This is the underside of a 64 g folding quadcopter, 60,000 a year; x runs from its centreline, y rearward, z up from the table. Arms 9 mm high hinge by 4.9 mm tongues on fixed 5 mm discs at x ±18.8, y −27.3, z 13 and x ±22.5, y 24.5, z 36.5, with 0.28 N of lift 53.5 mm out, and a camera tilts on 3 mm pins at y −30.3, z 12. A battery 24.6 mm wide, z 6.3 to 16.6, slides from the tail to y −17.1 and latches at y 38 under a screwed tray at z 16.8; a 4.6 mm button (z 21.3) and a 16.2 × 3.1 mm card opening (z 26.6) pass the tail, the upper shell meets it at z 10 ahead and z 34 behind, and stowed rotors need everything beyond x 16 from z 18 to 25 at y −10, and to 30 behind y 12. Eight 1.4 mm screws from below hold the upper shell: four at x ±9.9, y −25 and x ±16.6, y 33.6, and one at each hinge, into a post of the upper shell that passes through the disc. Two 2.4 mm light guides pass the floor at x ±6.4, y −20.2, two contacts at x ±2.5, z 11.2 reach back into the battery, and an 18 mm foil aerial is glued to a fin at y 42.5.

The stowed rotors set the cross-section. Beside them the tub narrows to 29.8 mm, and above them it flares outward to reach the rear hinges. At this volume it is moulded in ABS with 1.0 mm walls, and one slide forms the battery, button and card openings in the tail.

The battery's mouth leaves 0.25 mm a side. Ribs inside have ramped rear faces that straighten a battery pushed in askew, and a bulkhead stops it. A window in the floor takes the latch, with 0.3 mm of play.

Each hinge lug is 1.9 mm thick. A keyed pocket 0.6 mm deep keeps the disc from turning and leaves 1.3 mm under it for a screw. Lift gives 0.28 × 53.5 = 15 mN·m, which is only about 1.4 N across an 11 mm rear lug.

The camera's saddles are open upward, so it can be laid in. Four hollow feet reach the table.

The part in build123d (millimetres):

```python
"""Lower shell."""

from collections import namedtuple
from functools import cache
from math import cos, radians, sin, tan
from build123d import *

WALL = 1.0
SKIN = 1.2  # the folding stop's thickness
THIN = 0.9  # the bay's ribs and the bulkhead
DRAFT = 1.0
RIB_DRAFT = 0.6
GAP = 0.2  # between mouldings that move
PILOT_D = 1.1
CLEAR_D = 1.6
HEAD_ROOM_D = 3.0
BOSS_D, WELL_D = 3.0, 4.8
FLANK = [(7.2, -38, 10), (9.6, -35.7, 10), (12.1, -32.5, 10), (14.8, -27, 11), (16.5, -21, 17), (17.6, -13, 27), (18.4, -2, 32), (18.9, 14, 34), (19, 36.9, 34)]
TAIL_HALF = 10.6
TAIL_Y = 45.3
BODY_TOP = 45
NOSE_SEAM, TAIL_SEAM = 10, 34
SEAM = [(-60, NOSE_SEAM), (-21.5, NOSE_SEAM), (-18, 25), (-3, 32), (12, TAIL_SEAM), (60, TAIL_SEAM)]  # y, z
BELLY = [(-45, 22, 16), (-22, 17.4, 19), (-6, 14.9, 27), (12, 14.9, 29.8), (50, 14.9, 29.8)]  # y, half width, height where it flares
BELLY_Z, BELLY_CHAMFER, FLARE = 5.2, 1.5, 30
RAMP_Y, STERN_Y = -23.5, 41.6  # where the nose plate drops to the belly, and the rear wall
SHELL_SCREWS = [(-16.6, 33.6), (16.6, 33.6)]  # where a driver passes the folded rotors
NOSE_SCREWS = [(-9.9, -25), (9.9, -25)]
SHELL_SEAT, NOSE_SEAT = TAIL_SEAM - 2, 8.6
FEET, FOOT_D, FOOT_CORE_D = [(side * 9.5, y) for y in (-10.5, 36) for side in (-1, 1)], 3.4, 1.4  # with the legs on the front arms they keep the lens off the floor at full tilt
Arm = namedtuple("Arm", "x y z way lug reach offset heel heel_r fold stop detent screws")
FRONT = Arm(x=18.8, y=-27.3, z=13, way=1, lug=4.5, reach=50.7, offset=5.45, heel=2.6, heel_r=4, fold=110, stop=70, detent=52, screws=(12.5, 21.5))
REAR = Arm(x=22.5, y=24.5, z=36.5, way=-1, lug=5.5, reach=53.5, offset=1.75, heel=5.7, heel_r=3, fold=120, stop=25, detent=20, screws=(16, 24.5))  # opens further, to bring the rotors' middle near the centre of mass
STOP_Y, STOP_TOP = -20.7, 13
ARM_W = 9.4
TONGUE, LUG_T, LUG_EDGE = 2.45, 1.9, 0.45  # half the tongue's height; a lug's thickness and the radius of its edge
LUG_FACE = TONGUE + 0.05
LUG_NOTCH_W, LUG_NOTCH_L, LUG_NOTCH_H = 1.5, 0.9, 0.7  # in the front edge of the lower front lugs
POST_D, POCKET, DISC_KEYS = 3.0, 0.6, (1.8, 1.2)  # the disc stands in a pocket of the lower lug, on two unlike keys
DISC_D = 6.6
DISC_COLLAR_D = 5.0
POST_END = LUG_FACE + POCKET
NOTCH_LEAD = 4
CAMERA_Y = -30.3
CAMERA_Z = 12
DRUM_R = 7.6
TRUNNION_D = 3
SADDLE_X = 7.8
SADDLE_T = 1.1
SADDLE_HALF = 2.8
TAB_X = 4.2
TAB_W = 1.5
CASE_HALF = 12.3
CASE_FRONT = -17.1
BAY_HALF, BAY_TOP, BAY_RIBS, BAY_RAMP = CASE_HALF + 0.25, 16.8, (-6, 13, 31), 5
LATCH_W = 7
LATCH_TIP = 38
LATCH_PLAY = 0.3
KEY = 1.0  # the case's lower edges are bevelled, and the bay's mouth takes it this way up only
CONTACT_X = 2.5
CONTACT_Y = -19.6
CONTACT_Z = 11.2
BOARD_T = 0.8
TRAY_TOP = BAY_TOP + THIN
FLIGHT_Z = 20
VIDEO_Z = 27
TRAY_SCREWS = [(-10, -19.4), (10, -19.4)]
FIN_Y = 42.5
FIN_TOP = 40.5
FOIL_L = 18
HEAD_LAMPS = [(-6.4, -20.2), (6.4, -20.2)]
GUIDE_D = 2.4
BUTTON_D = 4.6
BUTTON_Z = FLIGHT_Z + BOARD_T + 0.5
CARD_W = 16.2
CARD_H = 3.1
CARD_Z = VIDEO_Z - 0.45


def lean(height, angle=DRAFT):
    return abs(height) * tan(radians(angle))


def polar(r, angle):
    return r * cos(radians(angle)), r * sin(radians(angle))


def mirrored(half):
    """A closed outline from the points of its right half."""
    return [*half, *((-x, y) for x, y in reversed(half) if x)]


def outline(points, plane=Plane.XY):
    return Face(Wire.make_polygon([plane.from_local_coords(p) for p in points]))


def side_prism(points, x0, x1):
    """An outline in y and z, drawn out from x0 to x1."""
    return Solid.extrude(outline(points, Plane.YZ.offset(x0)), (x1 - x0, 0, 0))


def block(x0, x1, y0, y1, z0, z1):
    (x0, x1), (y0, y1), (z0, z1) = sorted((x0, x1)), sorted((y0, y1)), sorted((z0, z1))
    return Solid.make_box(x1 - x0, y1 - y0, z1 - z0, Plane(origin=(x0, y0, z0)))


def rib(x0, x1, y0, y1, root, tip):
    """A drafted rib or block that has these sizes at its tip."""
    (x0, x1), (y0, y1) = sorted((x0, x1)), sorted((y0, y1))
    ends = [(root, lean(tip - root, RIB_DRAFT)), (tip, 0)]
    return Solid.make_loft([Wire.make_polygon([(x0 - d, y0 - d, z), (x1 + d, y0 - d, z), (x1 + d, y1 + d, z), (x0 - d, y1 + d, z)]) for z, d in ends], ruled=True)


def turned(profile, x=0, y=0):
    """A profile in radius and z, turned about the upright through x, y."""
    return Solid.revolve(outline(profile, Plane.XZ), 360, Axis.Z).translate((x, y, 0))


def boss(x, y, d, root, tip):
    """A drafted boss, or the pin that cores a hole, of diameter d at its tip."""
    return turned([(0, root), (d / 2 + lean(tip - root, RIB_DRAFT), root), (d / 2, tip), (0, tip)], x, y)


def bore(x, y, d, mouth, end, lead=0.0):
    """A straight hole from its mouth, with a lead-in."""
    way = 1 if end > mouth else -1
    entry = [(d / 2 + lead, mouth), (d / 2, mouth + way * lead)] if lead else [(d / 2, mouth)]
    return turned([(0, mouth), *entry, (d / 2, end), (0, end)], x, y)


def rod(d, start, end):
    start, end = Vector(start), Vector(end)
    return Solid.make_cylinder(d / 2, (end - start).length, Plane(start, z_dir=end - start))


def plan(inset, way):
    """The body's upright walls, drafted from the seam: way 1 narrows upward, -1 downward."""
    wires = []
    for z in (BELLY_Z - 2.2, BODY_TOP):
        flank = []
        for k, (x, y, level) in enumerate(FLANK):
            a, b = FLANK[max(k - 1, 0)], FLANK[min(k + 1, len(FLANK) - 1)]
            inward = Vector(a[1] - b[1], b[0] - a[0]).normalized()
            flank.append(Vector(x, y, z) + inward * (inset + way * (z - level) * tan(radians(DRAFT))))
        step = inset + way * (z - TAIL_SEAM) * tan(radians(DRAFT))
        flank[-1] -= Vector(0, step * tan(radians(22.5)))
        tail = Vector(TAIL_HALF - step * tan(radians(22.5)), TAIL_Y - step, z)
        left = lambda p: Vector(-p.X, p.Y, p.Z)
        knots = [row[1] - FLANK[0][1] + row[0] - FLANK[0][0] for row in FLANK]
        corners = [flank[-1], tail, left(tail), left(flank[-1])]
        wires.append(Wire([
            Edge.make_spline(flank, parameters=knots),
            *(Edge.make_line(p, q) for p, q in zip(corners, corners[1:])),
            Edge.make_spline([left(p) for p in flank], parameters=knots),
            Edge.make_line(left(flank[0]), flank[0]),
        ]))
    return Solid.make_loft(wires, ruled=True)


def belly(inset):
    """The tub under the seam: narrow beside the stowed blades, flared above them."""
    wires = []
    for y, half, flare_z in BELLY:
        foot = half - inset - lean(flare_z - BELLY_Z)
        knee = BELLY_Z + BELLY_CHAMFER + inset * tan(radians(22.5))
        flare_z += inset * tan(radians(45 - FLARE / 2))
        points = [(foot - 3, knee - 3), (foot, knee), (half - inset, flare_z), (half - inset + 9, flare_z + 9 * tan(radians(FLARE))), (half - inset + 9, BODY_TOP + 1)]
        wires.append(Wire.make_polygon([(x, y, z) for x, z in mirrored(points)]))
    plate, flare_z, bend = NOSE_SEAM - WALL, BELLY[-1][2] + inset * tan(radians(45 - FLARE / 2)), inset * tan(radians(22.5))
    keel = [(-50, plate + inset), (RAMP_Y + bend, plate + inset), (RAMP_Y + plate - BELLY_Z + bend, BELLY_Z + inset), (STERN_Y - inset - lean(flare_z - BELLY_Z), BELLY_Z + inset),
            (STERN_Y - inset, flare_z), (STERN_Y - inset + 7, flare_z + 7 * tan(radians(FLARE))), (STERN_Y - inset + 7, BODY_TOP + 2), (-50, BODY_TOP + 2)]
    return Solid.make_loft(wires, ruled=True) & side_prism(keel, -40, 40)


def beyond_seam(way):
    """All that lies above (1) or below (-1) the seam of the shells."""
    return side_prism([*SEAM, (SEAM[-1][0], way * 70), (SEAM[0][0], way * 70)], -50, 50)


@cache
def lower_body(inset):
    return plan(inset, -1) & belly(inset)


def lug(arm, side, way, root):
    """A hinge lug above (1) or below (-1) an arm's tongue, from x = root outward."""
    with BuildPart() as plate:
        with BuildSketch(Plane.XY.offset(arm.z + way * LUG_FACE)):
            with BuildLine():
                tangent = 90 if (arm, way) != (REAR, -1) else arm.fold + arm.stop - 90  # the lower rear lug flares into the opening stop
                touch = Vector(arm.x, arm.y) + Vector(polar(arm.lug, tangent))
                Polyline((arm.x, arm.y - arm.lug), (root, arm.y - arm.lug), (root, touch.Y + (touch.X - root) * tan(radians(90 - tangent))), touch)
                ThreePointArc(touch, (arm.x + arm.lug, arm.y), (arm.x, arm.y - arm.lug))
            make_face()
        extrude(amount=LUG_T, dir=(0, 0, way))
        face = plate.faces().sort_by(Axis.Z)[-1 if way > 0 else 0]
        fillet(face.edges().filter_by(lambda e: e.center().X > root + 0.1), LUG_EDGE)
    return plate.part if side > 0 else plate.part.mirror(Plane.YZ)


def hinge_frame(arm, side):
    """Where an arm's own frame lies, and its hand: 1 as drawn, -1 mirrored."""
    return Location((side * arm.x, arm.y, arm.z), (0, 0, 90 * arm.way)), -side * arm.way


def notch_angle(arm):
    """The angle between the disc's two notches that hold this arm folded and open."""
    return arm.way * (arm.fold + 2 * NOTCH_LEAD)


def disc_frame(arm, side):
    """The hinge disc's x goes through its first notch."""
    place, hand = hinge_frame(arm, side)
    return place * Rot(0, 0, hand * (arm.detent + arm.fold / 2) - notch_angle(arm) / 2)


def disc_keys(grow):
    return [block(way * (POST_D / 2 + 0.1 - 4 * grow), way * DISC_D / 2, -w / 2 - grow, w / 2 + grow, -POST_END, -LUG_FACE + grow) for way, w in zip((1, -1), DISC_KEYS)]


def disc_pocket(arm, side):
    return disc_frame(arm, side) * bore(0, 0, DISC_COLLAR_D + 0.1, -LUG_FACE, -POST_END, GAP).cut(*disc_keys(0))


def lug_notch(side):
    x, front, top = side * FRONT.x, FRONT.y - FRONT.lug, FRONT.z - LUG_FACE
    return block(x - LUG_NOTCH_W / 2, x + LUG_NOTCH_W / 2, front - 0.1, front + LUG_NOTCH_L, top - LUG_NOTCH_H, top)


def trunnion_seat():
    return rod(TRUNNION_D + GAP, (-SADDLE_X - 1.6, CAMERA_Y, CAMERA_Z), (SADDLE_X + 1.6, CAMERA_Y, CAMERA_Z))


def folding_stop(side):
    """The rib that a folded front arm lies against"""
    return rib(side * 15.8, side * (FRONT.x + FRONT.offset - ARM_W / 2 - 0.06), STOP_Y, STOP_Y + SKIN, STOP_TOP, NOSE_SEAM - WALL)


def bay_rib(side, y):
    """Its rear face is a ramp, which turns a battery that comes in askew"""
    face, wall = BAY_HALF + 0.1, BELLY[-1][1] - WALL + 0.2
    ends = [(0, lean(BAY_TOP, RIB_DRAFT)), (BAY_TOP, 0)]
    corners = lambda d: [(face - d, y - THIN / 2 - d), (face - d, y + THIN / 2), (wall - d, y + THIN / 2 + BAY_RAMP), (20, y + THIN / 2 + BAY_RAMP), (20, y - THIN / 2 - d)]
    return Solid.make_loft([Wire.make_polygon([(side * a, b, z) for a, b in corners(d)]) for z, d in ends], ruled=True)


def stern_openings(y0, y1):
    """Battery, button and card openings in the rear wall"""
    mouth = [(BAY_HALF - KEY - 0.15, BELLY_Z + WALL), (BAY_HALF, BELLY_Z + WALL + KEY + 0.15), (BAY_HALF, TRAY_TOP + 0.05)]
    return [
        Solid.extrude(outline(mirrored(mouth), Plane.XZ.offset(-y0)), (0, y1 - y0, 0)),
        rod(BUTTON_D + 2 * GAP, (0, y0, BUTTON_Z), (0, y1, BUTTON_Z)),
        block(-CARD_W / 2, CARD_W / 2, y0, y1, CARD_Z - CARD_H / 2, CARD_Z + CARD_H / 2),
    ]


@cache
def make_lower_shell():
    floor, bulkhead = BELLY_Z + WALL, CASE_FRONT + 0.05
    with BuildPart() as room:  # the hollow inside; what is taken from it stays as ribs and bosses
        add(lower_body(WALL))
        add(rib(-20, 20, bulkhead - THIN - 0.1, bulkhead - 0.1, 0, BAY_TOP), mode=Mode.SUBTRACT)
        add(rib(-TAB_X, TAB_X, CONTACT_Y - 2.5, CONTACT_Y - 1.15, 0, CONTACT_Z), mode=Mode.SUBTRACT)
        add([bay_rib(side, y) for y in BAY_RIBS for side in (-1, 1)], mode=Mode.SUBTRACT)
        add([boss(x, y, WELL_D, TAIL_SEAM - 10, TAIL_SEAM + 1) for x, y in SHELL_SCREWS], mode=Mode.SUBTRACT)
    with BuildPart() as shell:
        add(lower_body(0))
        for side in (-1, 1):
            add(lug(REAR, side, -1, 18.2))
            add(folding_stop(side))
        add(room.part, mode=Mode.SUBTRACT)
        add(beyond_seam(1), mode=Mode.SUBTRACT)
        add([boss(x, y, BOSS_D + 0.2, floor - 0.3, BAY_TOP) for x, y in TRAY_SCREWS])
        add(rib(TAB_X - TAB_W / 2, TAB_X + TAB_W / 2, CAMERA_Y + DRUM_R + 0.4, bulkhead - 0.5, 0, CAMERA_Z) & lower_body(WALL / 2))  # the camera's stop at level
        add(rib(-FOIL_L / 2 - 0.2, FOIL_L / 2 + 0.2, FIN_Y, FIN_Y + WALL, TAIL_SEAM - 4, FIN_TOP) - (beyond_seam(-1) - lower_body(WALL / 2)))
        for side in (-1, 1):
            add(lug(FRONT, side, -1, 12))
            add(block(side * SADDLE_X, side * 12.2, FRONT.y - FRONT.lug + 0.4, RAMP_Y + 0.5, NOSE_SEAT, NOSE_SEAM - 0.5))  # carries the lug to its screw
            add(rib(side * SADDLE_X, side * (SADDLE_X + SADDLE_T), CAMERA_Y - SADDLE_HALF, CAMERA_Y + SADDLE_HALF, NOSE_SEAM - 0.5, CAMERA_Z))
        add(block(-SADDLE_X, SADDLE_X, -45, CAMERA_Y + DRUM_R + 0.3, 0, CAMERA_Z), mode=Mode.SUBTRACT)
        add(block(-20, 20, -45, CAMERA_Y - 5.9, 0, CAMERA_Z), mode=Mode.SUBTRACT)
        add(trunnion_seat(), mode=Mode.SUBTRACT)
        add(rib(-CONTACT_X - 0.8, CONTACT_X + 0.8, bulkhead - 1.6, bulkhead + 0.5, BAY_TOP + 1, CONTACT_Z - 1.8), mode=Mode.SUBTRACT)
        add(stern_openings(STERN_Y - 2.6, 50), mode=Mode.SUBTRACT)
        add([boss(x, y, FOOT_D, BELLY_Z + 0.1, 0) - boss(x, y, FOOT_CORE_D, 0, BELLY_Z) for x, y in FEET])
        with BuildSketch():  # latch window, battery vents and the light guides' holes
            with Locations((0, LATCH_TIP + LATCH_PLAY)):
                RectangleRounded(LATCH_W + 3, 11, 0.6, align=(Align.CENTER, Align.MAX))
            with Locations((0, 8)), GridLocations(12, 3.4, 2, 10):
                SlotOverall(8, 1.4)
            with Locations(*HEAD_LAMPS):
                Circle(GUIDE_D / 2)
        extrude(amount=NOSE_SEAM, mode=Mode.SUBTRACT)
        add([bore(x, y, PILOT_D, BAY_TOP, floor + 3, 0.15) for x, y in TRAY_SCREWS], mode=Mode.SUBTRACT)
        add([boss(x, y, HEAD_ROOM_D, SHELL_SEAT - 4, SHELL_SEAT) for x, y in SHELL_SCREWS], mode=Mode.SUBTRACT)
        add([bore(x, y, CLEAR_D, SHELL_SEAT, TAIL_SEAM) for x, y in SHELL_SCREWS], mode=Mode.SUBTRACT)
        add([bore(x, y, CLEAR_D, 0, NOSE_SEAM) for x, y in NOSE_SCREWS], mode=Mode.SUBTRACT)
        add([disc_pocket(arm, side) for arm in (FRONT, REAR) for side in (-1, 1)], mode=Mode.SUBTRACT)
        add([bore(side * arm.x, arm.y, CLEAR_D, arm.z - POST_END, arm.z - LUG_FACE - LUG_T) for arm in (FRONT, REAR) for side in (-1, 1)], mode=Mode.SUBTRACT)
        add([lug_notch(side) for side in (-1, 1)], mode=Mode.SUBTRACT)
    return shell.part


result = make_lower_shell()
```
